Two antennas sit on a drone's folding arm, one standing above the tube and one hanging below it. One bracket should hold both.

Datum: axis of the arm tube; z up.

- The tube is 40 mm in diameter with a 1.5 mm aluminium wall, which must not be dented.
- The upper antenna has an M8 stud 10 mm long and a 29 mm base, to stand at z = 38. The lower has an M6 stud 8 mm long and an 11 mm base, to hang from z = -33.
- Their 2 mm leads come out of the tube directly above and below its axis, and enter the antennas through the studs.
- On one side the folded arm lies beside the frame: stay within 30 mm of the axis there.
- A knock of 20 N may hit the upper antenna 63 mm above its base.
- Must go on without drilling the tube; outdoor, wet.
- 800 a year.

One split ring with a tower above and a stub below is a flat outline, so it is milled from 16 mm aluminium plate and slit last. Aluminium 6061-T6 gives threads that survive antenna changes.

The ring is 49 mm outside, a 4.5 mm wall that still flexes. Its jaws stand on the side away from the frame, with a 4.5 mm slit and one M4 screw 30 mm from the axis. The ring itself reaches only 24.5 mm toward the frame.

The knock turns the clamp with 20 N × 101 mm = 2 N m. At 0.6 N m the screw pulls about 750 N, and friction on the tube holds roughly 0.15 × 2 × 750 N × 20 mm = 4.5 N m. More torque would only risk the thin wall.

The M8 and M6 holes run right through to the tube. The leads pass up and down inside them and are never exposed.

The model, in FreeCAD:

```python
"""Antenna clamp."""

import math
import FreeCAD as App
import Part
from FreeCAD import Vector

UP = Vector(0, 0, 1)
DOWN = Vector(0, 0, -1)
PITCH = {3: 0.5, 4: 0.7, 5: 0.8, 6: 1.0, 8: 1.25}
CLEAR = {3: 3.4, 4: 4.5, 5: 5.5, 6: 6.6}


def bored(at, along, d, depth):
    return Vector(*at), along, d, depth, 0, 0


def tapped(at, along, size, thread, depth=None):
    """A tapped hole; its tap drill goes to depth or, if none is given, three pitches past the thread."""
    return Vector(*at), along, round(size - PITCH[size], 2), depth or thread + 3 * PITCH[size], size, thread


TUBE_D = 40
CLAMP_RING = 49
CLAMP_WIDTH = 16
TOWER_WIDTH = 26
TOWER_TOP = 38
STUB_WIDTH = 14
STUB_BOTTOM = -33
SLIT = 4.5
JAW_Y = -36
JAW_Z = 10
JAW_SCREW_Y = -30
ANTENNA_HOLES = [tapped((0, 0, TOWER_TOP), DOWN, 8, 22, 25), tapped((0, 0, STUB_BOTTOM), UP, 6, 16, 19),
                 bored((0, JAW_SCREW_Y, JAW_Z), DOWN, CLEAR[4], JAW_Z), tapped((0, JAW_SCREW_Y, -JAW_Z), UP, 4, 9, 10.5)]


def drill(piece, holes):
    """Cuts the holes from the piece; threads stand at their major diameter."""
    for at, along, d, depth, tap, thread in holes:
        mouth = at - along * 0.3
        piece = piece.cut(Part.makeCylinder(d / 2, depth + 0.3, mouth, along))
        if tap:
            piece = piece.cut(Part.makeCylinder(tap / 2, thread + 0.3, mouth, along))
    return piece


def block(y, z, width, height):
    """A box across the clamp's full width, from its low corner in y and z."""
    return Part.makeBox(CLAMP_WIDTH, width, height, Vector(-CLAMP_WIDTH / 2, y, z))


def rod(d):
    """A cylinder along the tube's axis, as long as the clamp is wide."""
    return Part.makeCylinder(d / 2, CLAMP_WIDTH, Vector(-CLAMP_WIDTH / 2, 0, 0), Vector(1, 0, 0))


def cross_edges(shape, on_ring):
    """The edges that run across the clamp, either on the ring's surface or off it."""
    edges = []
    for e in shape.Edges:
        c = e.CenterOfMass
        if abs(c.x) < 0.01 and (abs(math.hypot(c.y, c.z) - CLAMP_RING / 2) < 0.01) == on_ring:
            edges.append(e)
    return edges


def antenna_clamp_body():
    body = rod(CLAMP_RING).multiFuse([
        block(-TOWER_WIDTH / 2, 0, TOWER_WIDTH, TOWER_TOP),
        block(-STUB_WIDTH / 2, STUB_BOTTOM, STUB_WIDTH, -STUB_BOTTOM),
        block(JAW_Y, -JAW_Z, -JAW_Y, 2 * JAW_Z),
    ]).removeSplitter()
    body = body.makeFillet(2, cross_edges(body, False))
    body = body.makeFillet(3.2, cross_edges(body, True))
    body = body.cut(rod(TUBE_D))
    return body.cut(block(-50, -SLIT / 2, 50, SLIT))


clamp = drill(antenna_clamp_body(), ANTENNA_HOLES)

result = clamp
Part.show(result)
```
